Inside a motor's power cap, a crimped hexagonal ring on the lead stops it from being pulled out. We need a small part behind that ring to stop the lead from being pushed in.

Datum: the lead's axis. The jacket is 7 mm across, and the ring is 8.6 mm across flats. Two cheeks stand 4.5 mm to each side of the axis. Each has an upright slot, open at the bottom. There it is 1.6 mm wide, and the slots' floors are 10.8 mm apart. The slots narrow upward by 1 degree a side and run from 5.4 mm below the axis to 4.7 mm above it. When the cap is screwed down, a gasket closes them from below.

The lead is already in place when the part goes in, and it must come out again for repair. Allow for a push of 13 N, at about 100 °C, beside 200 V conductors. We build 50,000 motors a year.

The lead is already there, so the part must straddle it: a flat fork, open at the top, that slides up into the slots. Its 7 mm slot ends in a half circle on the lead's axis and fits the jacket. The ring's flats stand 0.8 mm outside that slot, so the ring can't pass.

The fork is 10.4 mm wide, with 0.2 mm of play a side at the slots' mouth and almost none at their top, and 1.2 mm thick. Each leg is 1.7 mm wide and reaches 0.7 mm into its cheek. Only 1 mm of leg is unsupported, so 13 N hardly bends it.

At 10 mm high it fills the slots' height, and the gasket below holds it in. No clip or screw is needed, and it can be drawn out once the cap is off. Chamfers of 0.4 mm at the tips help it find the jacket and the slots. It is moulded flat in flame-retardant, glass-filled PBT, which insulates and stays stiff at 100 °C.

CAD program (CadQuery, mm):

```python
"""Lead keeper. A fork round the jacket, with the lead's axis on z. It stands on the gasket and stops a push on the lead."""

import cadquery as cq

GASKET_GAP = 1.2
LEAD_IN = 0.4
CAP_AXIS_H = 6.6
KEEPER_W, KEEPER_H, KEEPER_T = 10.4, 10, 1.2  # slides into the cheeks behind the clamp ring
POWER_LEAD_D = 7

keeper = (
    cq.Workplane("XY", origin=(0, GASKET_GAP - CAP_AXIS_H, 0))
    .box(KEEPER_W, KEEPER_H, KEEPER_T, centered=(True, False, False))
)
slot = (
    cq.Workplane("XY", origin=(0, KEEPER_H / 2, 0))
    .slot2D(KEEPER_H + POWER_LEAD_D, POWER_LEAD_D, 90)
    .extrude(KEEPER_T)
)
keeper = keeper.cut(slot).edges("|Z").edges(">Y").chamfer(LEAD_IN)

result = keeper
```
